- Keeps chips away from the ball blocks of a router carriage. One sits at each end of every carriage; 1,200 are needed a year.
- Rail, measured from its base: body 34 mm wide and 14 mm high, with two 8 mm shafts centred 16 mm either side of the middle and 8 mm up.
- The carriage plate's end face spans 15 to 25 mm above the rail's base, and has two M3 threads at 20 mm, 14 mm either side of the middle.
- The surface that the rail is screwed to must not be touched. Nor must the plate that is screwed onto four of a router's six carriages, which overhangs the wiper 25 mm above the rail's base.
- At the end of travel a round rubber buffer, 20 mm across and 14.5 to 23 mm above the base, meets the wiper with up to 622 N.
- It runs at 40 mm/s past steel and aluminium, and must not scratch them or add noticeable drag.

The part is a flat profile with a rail-shaped opening, so it is laser-cut from 2 mm acetal sheet. If it does touch a shaft, acetal slides without scratching.

The opening follows rail and shafts with a gap of 0.4 mm. That pushes chips aside without drag, but lets fine dust through. The outline is 68 mm wide and runs from 1 to 24 mm above the rail's base, so it clears the mounting surface and the overhanging plate by 1 mm each. Its legs reach round the outer sides of the shafts, which means that it goes on from the rail's end.

Above the rail a bridge 9.6 mm high remains. The buffer meets this bridge, and the carriage plate's end face lies directly behind it. The 622 N therefore squeezes the sheet against the plate and does not bend it. Two 3.4 mm holes give the M3 screws enough play to centre the gap.

CAD program (CadQuery, mm):

```python
"""Wiper."""

import cadquery as cq

CLEAR = {3: 3.4, 4: 4.5, 5: 5.5, 6: 6.6, 8: 9.0}
PLATE = 10
RAIL_W, RAIL_H = 34, 14
SHAFT_D, SHAFT_Y, SHAFT_Z = 8, 16, 8
BLOCK_Y = (17.7, 34)
BLOCK_Z = (1, 15)
GUIDE_H = BLOCK_Z[1] + PLATE
WIPER_T, WIPER_GAP, WIPER_SCREW_Y = 2, 0.4, 14

side, top = RAIL_W / 2 + WIPER_GAP, RAIL_H + WIPER_GAP

rail = cq.Workplane("XY").rect(2 * side, 2 * top).extrude(WIPER_T)
shafts = (
    cq.Workplane("XY")
    .pushPoints([(SHAFT_Y, SHAFT_Z), (-SHAFT_Y, SHAFT_Z)])
    .circle(SHAFT_D / 2 + WIPER_GAP)
    .extrude(WIPER_T)
)
screws = (
    cq.Workplane("XY")
    .pushPoints([(s * WIPER_SCREW_Y, GUIDE_H - PLATE / 2) for s in (1, -1)])
    .circle(CLEAR[3] / 2)
    .extrude(WIPER_T)
)

wiper = (
    cq.Workplane("XY")
    .center(0, (GUIDE_H - 1 + BLOCK_Z[0]) / 2)
    .rect(2 * BLOCK_Y[1], GUIDE_H - 1 - BLOCK_Z[0])
    .extrude(WIPER_T)
    .edges("|Z")
    .fillet(2)
    .cut(rail)
    .cut(shafts)
    .cut(screws)
)

result = wiper
```
